- Job: carries the main circuit board of a bench instrument above its power supply.
- Datum: the chassis floor's top face, at the middle of four M4 threads spaced 160 across and 120 front to back.
- The board's underside lies 51.5 mm above the floor. It rests on nine M3 supports: (-60, 0), (±60, -69), (±60, 69), (7, ±47) and (57, ±47).
- Below stands a supply 97 wide, 129 long and 30 high, centred at (-7, -30). It needs air from both sides.
- Free floor: 95 mm to the left of the datum, 90 to the right.
- Load: 50 N when a plug is pushed home.
- Indoors, dry, up to about 40 °C.
- 400 a year.

The board has to stand over the supply without shutting off its air, so I make a hat: a top, two legs and two feet. It is laser-cut from 1.2 mm galvanised steel and bent four times, with no welding.

The top's underside is 43.5 mm above the floor, 13.5 clear of the supply. Pressed-in standoffs, 8 mm long and flush below, bring the board to 51.5. Their nine holes are 4.2 mm.

The legs stand 142 mm apart on their middle lines, and the shelf is 154 mm long, which takes in the outer supports at ±69. A 50 N push at mid-span gives 50 × 142 / 4 = 1,775 N mm, about 48 MPa in the sheet, and a sag of some 0.6 mm.

Nine upright slots, 22 by 5 mm, go through each leg beside the supply. The feet make it 174 mm wide, inside the free floor, and have 4.5 mm holes for the floor's threads.

CAD program (CadQuery, mm):

```python
"""Shelf."""

import cadquery as cq

FOOT_H = 27


def grid(dx, dy, x=0, y=0):
    return [(x + i * dx / 2, y + k * dy / 2) for k in (-1, 1) for i in (-1, 1)]


CHASSIS_T = 1.5
FLOOR_Z = FOOT_H + CHASSIS_T
SHELF_T = 1.2
SHELF_W = 142
SHELF_L = 154
SHELF_Z = 72
SHELF_FOOT = 16
SHELF_SCREWS = grid(SHELF_W + SHELF_FOOT + 2, 120)
MAIN_HOLES = [(-60, 0), (-60, 69), (-60, -69), (60, -69), (60, 69)]
CPU_X = 32
CPU_HOLES = grid(50, 94)
CLINCH = {3: (4.2, 6.3, 1.5), 4: (5.4, 7.9, 2)}  # shank, body, height


t, half, top = SHELF_T, SHELF_W / 2, SHELF_Z - FLOOR_Z + SHELF_T / 2
inner, outer, end = half - t / 2, half + t / 2, half + SHELF_FOOT

part = (
    cq.Workplane("XZ")
    .polyline([
        (-end, 0), (-inner, 0), (-inner, top - t / 2),
        (inner, top - t / 2), (inner, 0), (end, 0),
        (end, t), (outer, t), (outer, top + t / 2),
        (-outer, top + t / 2), (-outer, t), (-end, t),
    ])
    .close()
    .extrude(SHELF_L / 2, both=True)
)

# bends with an inside radius of one thickness
part = (
    part.edges("|Y")
    .filter(lambda e: abs(e.Center().x) < outer + 1 and t / 2 < e.Center().z < top)
    .fillet(t)
)
part = (
    part.edges("|Y")
    .filter(lambda e: abs(e.Center().x) < outer + 1 and not 0.01 < e.Center().z < top + t / 2 - 0.01)
    .fillet(2 * t)
)

screws = cq.Workplane("XY", origin=(0, 0, -1)).pushPoints(SHELF_SCREWS).circle(2.25).extrude(SHELF_Z)
clinches = (
    cq.Workplane("XY", origin=(0, 0, -1))
    .pushPoints(MAIN_HOLES + [(CPU_X + x, y) for x, y in CPU_HOLES])
    .circle(CLINCH[3][0] / 2)
    .extrude(SHELF_Z)
)

# air for the supply
air = (
    cq.Workplane("YZ", origin=(0, 0, top / 2))
    .rarray(12, 1, 9, 1)
    .slot2D(22, 5, 90)
    .extrude(half + t, both=True)
)

result = part.cut(screws).cut(clinches).cut(air)
```
